Design the swinging gearbox body that carries a floor robot's right drive wheel. x runs from pivot to axle, z outboard, with z = 0 at the motor's face.

- Motor on the pivot, inboard: 24.4 mm can, boss 6.3 x 1.7, two M3 threads 17 apart.
- The body's pivot bore is 28.4 mm, from z = -23 to -21. A lid at z = 12 carries the outer pivot.
- Gear pins, 2 mm, at x = 15 and 33.6, start at z = 0.7. Gear tips reach 12.3, 15.4 and, at the axle, 15.7 mm.
- Axle at x = 53.2 in two 8 x 16 x 5 bearings, from z = -9.5 and -3. Wheel mid-plane at z = -10, load 17 N.
- At full drop, a stop meets the arm 2.1 mm to the axle's side of a line at -113.8 degrees from x, 23 to 31 mm out, z = 0.7 to 3, with 15 N. A switch button, pressed, lies 1.1 mm to the same side, 22 mm out, at z = -12.

Swing 21 degrees; dusty, damp floors; 100,000 a year.

One ABS moulding holds motor, pins and bearings, so the gear centres come from a single tool. It is a tray with a 2 mm floor and walls of 1.7 to 1.9 mm, drawn round the gears. Four bosses take the lid's screws.

The motor sits in a sleeve. The sleeve's end is the pivot journal, 28.04 mm across, which leaves about 0.4 mm in the bore.

The wheel's plane is 3 mm inboard of the inner bearing's middle, and the bearings are 6.5 mm apart. The inner one therefore carries 17 x 9.5 / 6.5 = 25 N. Both seats are 15.94 mm for a light press, with flared lead-ins and a 1.5 mm shoulder between them.

A finger 4.3 mm wide and 6.6 mm deep meets the stop. With 15 N about 11 mm from its root, it sees 8 MPa, before counting its gusset. A thinner fin along the sleeve reaches 24 mm out and presses the switch.

CAD program (OpenSCAD, mm):

```openscad
// Right wheel arm.

$fn = 96;
eps = 0.01;

WALL = 2.4;
THIN = 2.0;
DRAFT = 0.6;
SMALL_PILOT = 1.75;
SMALL_BOSS = 5.4;
MOTOR_PINION = [0.5, 12, 0.35];
FIRST_WHEEL = [0.5, 48, -0.35];
FIRST_PINION = [0.6, 12, 0.35];
SECOND_WHEEL = [0.6, 50, -0.35];
SECOND_PINION = [0.8, 11, 0.35];
AXLE_WHEEL = [0.8, 38, -0.35];
PIN_D = 2;
PIN_Z = 0.7;
CASE_DEPTH = 12;
GEAR_Z = [2.3, 10.6];

function centres(a, b) = a[0] * (a[1] + b[1]) / 2;

AXLE_Z = 63.5;
PIVOT = [-48, 42];
FIRST_X = centres(MOTOR_PINION, FIRST_WHEEL);
SECOND_X = FIRST_X + centres(FIRST_PINION, SECOND_WHEEL);
ARM_L = SECOND_X + centres(SECOND_PINION, AXLE_WHEEL);
ARM_ANGLE = asin((AXLE_Z - PIVOT[1]) / ARM_L);
ARM_LOBES = [[0, 15], [SECOND_X, 18.2], [ARM_L, 19]];
ARM_SCREWS = [[46, 20.2], [-13.8, 6.4], [-13.5, -9.5], [ARM_L + 14.5, -14.5]];
SLEEVE_D = 28;
SLEEVE_L = 23.5;
BEARING = [8, 16, 5];
BEARING_Z = [-9.5, -3];
FINGER_R = 27;
FINGER_D = 4;
WHEEL_MOTOR = [24.4, 31, 17, 3, 6.3, 1.7, 2];

function lean(height, taper = DRAFT) = height * tan(taper);

// A disc from z0 to z1, with draft: it has its size at z0 and narrows toward z1.
module disc(d, z0, z1, taper = DRAFT) {
    h = abs(z1 - z0);
    end = d - 2 * lean(h, taper);
    translate([0, 0, min(z0, z1)])
        cylinder(h = h, d1 = z1 > z0 ? d : end, d2 = z1 > z0 ? end : d);
}

// The body of a gearbox: a band drawn round circles [x, radius] that lie along x.
module lobes(circles, z0, z1, inset = 0) {
    hull()
        for (c = circles)
            translate([c[0], 0, 0]) disc(2 * (c[1] - inset), z0, z1);
}

// Holes with draft, d across in the middle of their first 8 mm.
module cored(d, places, mouth, floor_z) {
    for (p = places)
        translate(p) disc(d + lean(8), mouth + eps, floor_z);
}

// x runs out along the line at -113.8 degrees, y points to the axle's side
module lever() {
    rotate([0, 0, -90 - ARM_ANGLE]) children();
}

// the finger that stops it at full drop, and its gusset
module finger() {
    lever() {
        hull()
            for (x = [10, FINGER_R])
                translate([x, 0, 0]) disc(FINGER_D + 0.3, 0, 6.6);
        linear_extrude(WALL)
            polygon([[9, 0], [FINGER_R, 0], [FINGER_R, -2], [9, -11]]);
    }
}

// Floor, wall, lid bosses and motor seat of a gearbox.
module gearbox_tray(circles, screws, motor) {
    difference() {
        union() {
            finger();
            lobes(circles, 0, CASE_DEPTH);
            for (p = screws)
                translate(p) disc(SMALL_BOSS, 0, CASE_DEPTH);
        }
        lobes(circles, CASE_DEPTH + eps, THIN, THIN - 0.15);
        cored(SMALL_PILOT, screws, CASE_DEPTH, 1.5);
        disc(motor[4] + 0.2, -THIN, THIN + eps, 0);
        for (s = [-1, 1])
            translate([0, s * motor[2] / 2, 0])
                disc(motor[3] + 0.2, -THIN, THIN + eps, 0);
    }
}

module pin_hole(top) {
    disc(PIN_D - 0.03, PIN_Z, top + eps, 0);
    disc(1.2, -eps, PIN_Z + eps, 0);
}

module tray_with_pin_seats() {
    top = GEAR_Z[0] - 0.1;
    difference() {
        union() {
            gearbox_tray(ARM_LOBES, ARM_SCREWS, WHEEL_MOTOR);
            for (x = [FIRST_X, SECOND_X])
                translate([x, 0, 0]) disc(5, THIN, top);
        }
        for (x = [FIRST_X, SECOND_X])
            translate([x, 0, 0]) pin_hole(top);
    }
}

// Sleeve round the motor, with a rib under the finger.
module motor_sleeve() {
    rib_h = 16;
    difference() {
        union() {
            disc(SLEEVE_D + 1.6, 0, -rib_h);
            lever()
                mirror([0, 0, 1])
                    linear_extrude(rib_h, scale = [1 - lean(rib_h) / 24, 1 - lean(rib_h) / 1.2])
                        translate([10, -1.2]) square([14, 2.4]);
            disc(SLEEVE_D + 1, -rib_h, 3 - SLEEVE_L, 1);
            disc(SLEEVE_D + 0.04, 3 - SLEEVE_L, -SLEEVE_L, 0.8);
        }
        disc(WHEEL_MOTOR[0] + 0.7, -SLEEVE_L - eps, eps);
    }
}

// Seat of a 688 bearing, with a lead-in, open toward +z.
module bearing_seat() {
    r = (BEARING[1] - 0.06) / 2;
    mouth = BEARING[2] + eps;
    rotate_extrude()
        polygon([[0, 0], [r, 0], [r, 2.8], [r + lean(mouth - 2.8, 6), mouth], [0, mouth]]);
}

module right_wheel_arm() {
    difference() {
        union() {
            tray_with_pin_seats();
            motor_sleeve();
            translate([ARM_L, 0, 0]) disc(BEARING[1] + 4.2, 0, BEARING_Z[0]);
        }
        // seats of the 688 bearings; shoulder, hub and gear shut them in
        translate([ARM_L, 0, BEARING_Z[0] + BEARING[2]]) mirror([0, 0, 1]) bearing_seat();
        translate([ARM_L, 0, BEARING_Z[1]]) bearing_seat();
        translate([ARM_L, 0, 0]) disc(BEARING[1] - 2.4, BEARING_Z[0] - eps, THIN + eps, 2);
    }
}

right_wheel_arm();
```
